- Closes the glass of a 150 W halogen lamp that works 100 m deep in the sea, and holds its bulb and connector. 20 a year.
- Datum: open end of the lamp's metal body; plus is outward, mm.
- Body: 52 outside, bore 42, flooded; three M4 countersunk screws enter radially at -6.5, at 120°.
- Glass: bore 34, outside 40, open end at -13; sealed in its bore by a 31 x 2 O-ring. Sea pressure pushes it onto the cap with about 900 N.
- Bulb holder: seat at -26, two M3 screws 22 apart; two leads.
- Connector: M12 x 1.5 with its own face seal, on the axis, facing outward, tail 15 long.

Glass, body and connector share one axis, so the cap is turned from bar in stepped diameters, with the screw holes drilled afterwards. It touches both sea and heat. 316 stands the heat, but warm salt water can pit it in the narrow gaps at the O-ring and under the glass's rim. So the lamp is rinsed in fresh water after each dive, and these faces are looked at whenever it is opened.

A 33.8 mm spigot enters the glass. Its groove, 31 across, leaves 1.5 mm for a 2 mm O-ring, a squeeze of 25%. The glass rests on a flat shoulder behind it. 900 N over the 349 mm² rim is 2.6 MPa, spread evenly because the shoulder is turned square to the spigot.

The next step fits the body's bore and takes three blind M4 threads. They lie on the wet side of the O-ring and stop short of the 16 mm bore, so they can't leak into the lamp.

That bore leads the wires from the holder to the connector. The end wall is 12 mm thick, which gives the M12 thread eight turns.

The model, in CadQuery:

```python
"""Lamp cap. z = 0 is the closed end of the lamp's body; its open end, the brief's datum, is at z = 150, and plus is outward."""

from math import cos, radians, sin
import cadquery as cq

SIDES = (-1, 1)
PITCH = {3: 0.5, 4: 0.7}


def polar(r, angle, z=0):
    return (r * cos(radians(angle)), r * sin(radians(angle)), z)


UP = (0, 0, 1)
THIRDS = (0, 120, 240)
LAMP_D = 52
LAMP_BORE = 42
LAMP_L = 150
LAMP_CAP_L = 12
LAMP_CAP_TOP = LAMP_L + LAMP_CAP_L
SPIGOT_D = LAMP_BORE - 0.08

# (diameter, z), with the chamfers drawn in
LAMP_CAP = [
    (16, 124),
    (33.8 - 2 * 0.8, 124), (33.8, 124 + 0.8),
    (33.8, 128), (31, 128), (31, 128 + 2.65), (33.8, 128 + 2.65),  # groove
    (33.8, 137),
    (SPIGOT_D - 2 * 0.4, 137), (SPIGOT_D, 137 + 0.4),
    (SPIGOT_D, LAMP_L),
    (LAMP_D - 2 * 0.4, LAMP_L), (LAMP_D, LAMP_L + 0.4),
    (LAMP_D, LAMP_CAP_TOP - 2), (LAMP_D - 2 * 2, LAMP_CAP_TOP),
    (0, LAMP_CAP_TOP), (0, LAMP_L), (16, LAMP_L),
]
LAMP_SCREW_Z, HOLDER_PCD = LAMP_L - 6.5, 22


def tapped(at, along, size, length):
    """The cutter of a blind tapped hole, drilled two pitches past its thread."""
    r = (size - PITCH[size]) / 2
    depth = length + 2 * PITCH[size]
    cutter = (
        cq.Workplane("XZ")
        .polyline([(0, 0), (size / 2, 0), (size / 2, length), (r, length), (r, depth), (0, depth + 0.6 * r)])
        .close()
        .revolve(360, (0, 0, 0), (0, 1, 0))
    )
    return cutter.val().moved(cq.Plane(origin=at, normal=along).location)


lamp_cap = (
    cq.Workplane("XZ")
    .polyline([(d / 2, z) for d, z in LAMP_CAP])
    .close()
    .revolve(360, (0, 0, 0), (0, 1, 0))
)

# M12 connector thread, through the end
lamp_cap = lamp_cap.cut(
    cq.Workplane("XY", origin=(0, 0, LAMP_L - 1)).circle(12 / 2).extrude(LAMP_CAP_L + 2)
)

for a in THIRDS:
    lamp_cap = lamp_cap.cut(
        cq.Workplane(obj=tapped(polar(LAMP_BORE / 2, a + 60, LAMP_SCREW_Z), polar(-1, a + 60), 4, 8.5))
    )

for s in SIDES:
    lamp_cap = lamp_cap.cut(cq.Workplane(obj=tapped((0, s * HOLDER_PCD / 2, 124), UP, 3, 7)))

result = lamp_cap
```
